- Holds the flooded motor of an underwater thruster in the middle of its duct.
- Datum: middle of the duct, z along the shaft toward the motor's tail.
- Duct: inside radius 37.85 mm at z 20.5, where it has radial holes for 2.2 mm screws at 45°, 135°, 225° and 315°.
- Motor: stator with a 10 mm bore, from z -3 to 10. Turning parts, 39 mm across, reach z 11.
- Shaft: 4 mm, in two bushes 5.5 mm outside and 6 mm long, with 9.5 mm flanges bearing at z -3 and 26.5. Behind the upper one turns a 10 mm collar, whose set screw at z 30.5 must be reached.
- Tail cone: 39 mm across, fixed by two 2.9 mm screws at radius 11.5, at 90° and 270°, seated at z 46. A guard's ring lies under it, from z 58.
- Leads leave at z 16, angle 0°.
- Thrust 30 N either way, torque 0.35 N m; sea water. 6,000 a year.

The bushes must line up, so one tube carries both, and the stator too. It is moulded with a cored bore closed by a thin diaphragm, where the plastic enters. A jig then drills and reams 5.5 mm right through, which clears the gate and aligns both seats in one pass.

Four struts reach the duct. They are 7 mm deep along the flow and about 2.2 mm thick, and grow to 4.2 mm at the ends to take the screws. A quarter of the thrust bends each with 7.5 × 18 = 135 N mm, or 7.5 MPa; torque adds 350 / 150 × 18 / 5.6 = 7.5 MPa.

A 39 mm shell round the collar continues the hub's line from z 12, 1 mm clear of the turning parts. Two posts inside take the cone's screws, a 4 mm side hole admits the collar's key, and a notch lets the leads out.

Glass-filled nylon is stiff enough and can't corrode. At 6,000 a year moulding is the plain choice.

The part in CadQuery (millimetres):

```python
"""Motor base."""

import math
import cadquery as cq

SIDES = (1, -1)
PILOT = {2.2: 1.8, 2.9: 2.4}  # thread-forming screws in plastics
DRAFT = 1
DUCT_BORE = 37.5
DUCT_THROAT = -12
DUCT_TOP = 25.5
DUCT_MOUTH = 37.9
STRUT_ANGLES = (45, 135, 225, 315)
STRUT_TOP = 24
STRUT_SCREW_Z = 20.5
NACELLE_R = 19.5
NACELLE_FOOT = 12
NACELLE_TOP = 58
DECK_T = 2.5
CONE_SCREW_R = 11.5
CONE_SEAT = 46
TUBE_END = -3
STATOR_TOP = 10
STATOR_BORE = 10
BUSH_D = 5.5
BUSH_FLANGE_T = 0.75
END_PLAY = 0.2
COLLAR_L = 6
LEAD_Z = 16
COLLAR_Z = STRUT_TOP + DECK_T + BUSH_FLANGE_T + END_PLAY


def post(x, y, z0, z1, d, draft=DRAFT):
    """A round boss or core pin: d across at z0, wider toward z1."""
    h = abs(z1 - z0)
    return cq.Solid.makeCone(d / 2, d / 2 + h * math.tan(math.radians(draft)), h, cq.Vector(x, y, z0), cq.Vector(0, 0, z1 - z0))


def wedge(x, y, z0, z1, w, l, r=1, draft=DRAFT):
    """A rib, window or notch: w by l at z0, wider toward z1."""
    grow = abs(z1 - z0) * math.tan(math.radians(draft))
    start = cq.Sketch().rect(w, l).vertices().fillet(r)
    end = cq.Sketch().rect(w + 2 * grow, l + 2 * grow).vertices().fillet(r)
    return (
        cq.Workplane("XY", origin=(x, y, z0))
        .placeSketch(start, end.moved(cq.Location(cq.Vector(0, 0, z1 - z0))))
        .loft(ruled=True)
    )


deck, diaphragm = STRUT_TOP + DECK_T, TUBE_END + 2

# nacelle, deck and stator tube
base = (
    cq.Workplane("XZ")
    .polyline([
        (0, TUBE_END), (STATOR_BORE / 2 - 0.15, TUBE_END), (STATOR_BORE / 2 - 0.02, STATOR_TOP),
        (5.8, STATOR_TOP), (6, STRUT_TOP), (NACELLE_R - 2.3, STRUT_TOP),
        (NACELLE_R - 2.1, NACELLE_FOOT), (NACELLE_R - 0.2, NACELLE_FOOT), (NACELLE_R, STRUT_TOP),
        (NACELLE_R - 0.35, NACELLE_TOP), (NACELLE_R - 2.1, NACELLE_TOP),
        (NACELLE_R - 2.45, deck), (BUSH_D / 2 - 0.25, deck), (BUSH_D / 2 - 0.6, diaphragm), (0, diaphragm),
    ])
    .close()
    .revolve(360, (0, 0, 0), (0, 1, 0))
)

# struts, trimmed to the duct, each with a screw hole in its end
strut = wedge(26, 0, STRUT_TOP - 7, STRUT_TOP, 15.4, 2.2, 0.5).union(
    wedge(34.5, 0, STRUT_TOP - 7, STRUT_TOP, 11, 4.2, 1)
)
duct = post(0, 0, DUCT_THROAT, DUCT_TOP, 2 * DUCT_BORE - 0.06, 0.58)
strut_screw = (
    cq.Workplane("YZ", origin=(DUCT_MOUTH - 0.1 - 7.5, 0, STRUT_SCREW_Z))
    .circle(PILOT[2.2] / 2)
    .extrude(7.5 + 2)
)
for a in STRUT_ANGLES:
    base = base.union(strut.rotate((0, 0, 0), (0, 0, 1), a).intersect(duct))
    base = base.cut(strut_screw.rotate((0, 0, 0), (0, 0, 1), a))

# cone screw posts
for s in SIDES:
    base = base.union(post(0, s * CONE_SCREW_R, CONE_SEAT, deck - 1, 5.6))
    base = base.cut(post(0, s * CONE_SCREW_R, deck + 2, CONE_SEAT, PILOT[2.9] - 0.35, 0.7))

base = base.cut(wedge(NACELLE_R - 1, 0, LEAD_Z + 4, NACELLE_FOOT - 1, 8, 7, draft=3))  # the leads' way out

bush_hole = cq.Workplane("XY", origin=(0, 0, TUBE_END - 2)).circle(BUSH_D / 2).extrude(deck + 2 - TUBE_END + 2)
key_hole = cq.Workplane("YZ", origin=(NACELLE_R - 5, 0, COLLAR_Z + COLLAR_L / 2)).circle(4 / 2).extrude(5 + 2)
base = base.cut(bush_hole).cut(key_hole)  # the last lets a key reach the collar

result = base
```
